Each water jet of a rescue buoy has its impeller directly on the motor's shaft. It runs at 10,000 rpm, both ways, with up to 1.3 N m and 125 N of thrust toward the front. The rear end stands in salt water.

Stations in mm, aft from the front bearing's front face:
- Ball bearings 10 x 26 x 8: 0 to 8 and 88 to 96.
- Motor rotor, fitted from the front: 17 to 52, bore 12.04, keyway for a 4 x 4 x 20 key, also bonded.
- Two lip seals for a 10 mm shaft, fitted from the rear: 98 to 112.
- Impeller: 118 to 146, bore 8 with a flat 3 from the axis. It needs a stop in front.
- Clamping collar: 146 to 155, same 8 mm diameter, two M4 set screws, one on the flat and one opposite.

We need 3,000 a year.

Salt water at one end and lip seals beside it call for stainless 316 with a harder skin where the seals run. The shaft is turned, milled and ground, and the seals' track gets 10 µm of hard chrome.

- Diameters grow from both ends toward a 14.5 mm collar between 52 and 88, so bearings, rotor and impeller each slide on from their own side and meet a shoulder.
- The bearing seats are 10.005 mm. The track is 9.97 mm, so the rear bearing slides over it freely.
- A short taper at the track's end helps the seals' lips on. It starts at 9.37 mm, and such lips want a start at about 8.4 mm, which would leave the impeller hardly any shoulder. So the seals are fitted over a thin cap on the 8 mm end, 9.4 mm outside with a tapered tip, which is pushed against the shoulder and then taken off.
- The track ends in the shoulder that takes the impeller's thrust.
- Behind it the shaft is 8 mm with a flat. Counting only the 7 mm circle inside that section, 1.3 N m gives 19 MPa.
- The key presses on its slot with about 8 MPa, even without the bond.

CAD program (FreeCAD, mm):

```python
"""Shaft. z runs aft; the front bearing's front face, station 0, lies at z = 64."""

import FreeCAD as App
import Part
from FreeCAD import Vector

IMPELLER_Z = 182
STACK_Z = 81
STACK_L = 35
BEARING_D = 10
BEARING_W = 8
BEARING_Z = (64, 152)
JOURNAL_D, TRACK_D, TRACK_LEAD = BEARING_D + 0.005, BEARING_D - 0.03, (0.9, 0.3)  # k5 in the bearings, which slide over the seals' track
SHAFT_D, SHAFT_COLLAR, IMPELLER_BORE, SHAFT_FLAT, SHAFT_END = 12, 14.5, 8, 3, 219.5
KEY_W, KEY_L, KEY_DEPTH = 4, 20, 2.5  # DIN 6885


def pin(d, start, end):
    """A round pin of diameter d from height start to end."""
    return Part.makeCylinder(d / 2, end - start, Vector(0, 0, start))


def block(x0, x1, y0, y1, z0, z1):
    return Part.makeBox(x1 - x0, y1 - y0, z1 - z0, Vector(x0, y0, z0))


def slot(length, width, depth, centre):
    """A round-ended slot along z, which goes depth toward +y from its floor's centre."""
    r, h = width / 2, (length - width) / 2
    a, b, c, d = [centre + Vector(x, 0, z) for x, z in ((-r, -h), (-r, h), (r, h), (r, -h))]
    top, bottom = centre + Vector(0, 0, length / 2), centre - Vector(0, 0, length / 2)
    wire = Part.Wire([
        Part.LineSegment(a, b).toShape(),
        Part.Arc(b, top, c).toShape(),
        Part.LineSegment(c, d).toShape(),
        Part.Arc(d, bottom, a).toShape(),
    ])
    return Part.Face(wire).extrude(Vector(0, depth, 0))


SHAFT_STEPS = [(JOURNAL_D, BEARING_Z[0]), (SHAFT_D, BEARING_Z[0] + BEARING_W), (SHAFT_COLLAR, STACK_Z + STACK_L), (JOURNAL_D, BEARING_Z[1]),
               (TRACK_D, BEARING_Z[1] + BEARING_W), (IMPELLER_BORE, IMPELLER_Z)]  # diameter, from z
KEY = Vector(0, SHAFT_D / 2 - KEY_DEPTH, STACK_Z + STACK_L / 2)

pins = [pin(d, start, end)
        for (d, start), end in zip(SHAFT_STEPS, [z for _, z in SHAFT_STEPS[1:]] + [SHAFT_END])]
shaft = pins[0].multiFuse(pins[1:]).removeSplitter()
ends = [e for e in shaft.Edges
        if isinstance(e.Curve, Part.Circle)
        and min(abs(e.Curve.Center.z - z) for z in (BEARING_Z[0], SHAFT_END)) < 1e-4]
shaft = shaft.makeChamfer(0.5, ends)

r, (long, deep) = TRACK_D / 2, TRACK_LEAD
base = Vector(0, 0, IMPELLER_Z - 2 * long)
lead = Part.makeCylinder(r + deep, 2 * long, base).cut(Part.makeCone(r + deep, r - deep, 2 * long, base))
shaft = shaft.cut(lead)  # lead-in for the seals' lips
shaft = shaft.cut(slot(KEY_L, KEY_W, KEY_DEPTH + 1, KEY))
shaft = shaft.cut(block(-5, 5, SHAFT_FLAT, 6, IMPELLER_Z, SHAFT_END))

result = shaft.removeSplitter()
Part.show(result)
```
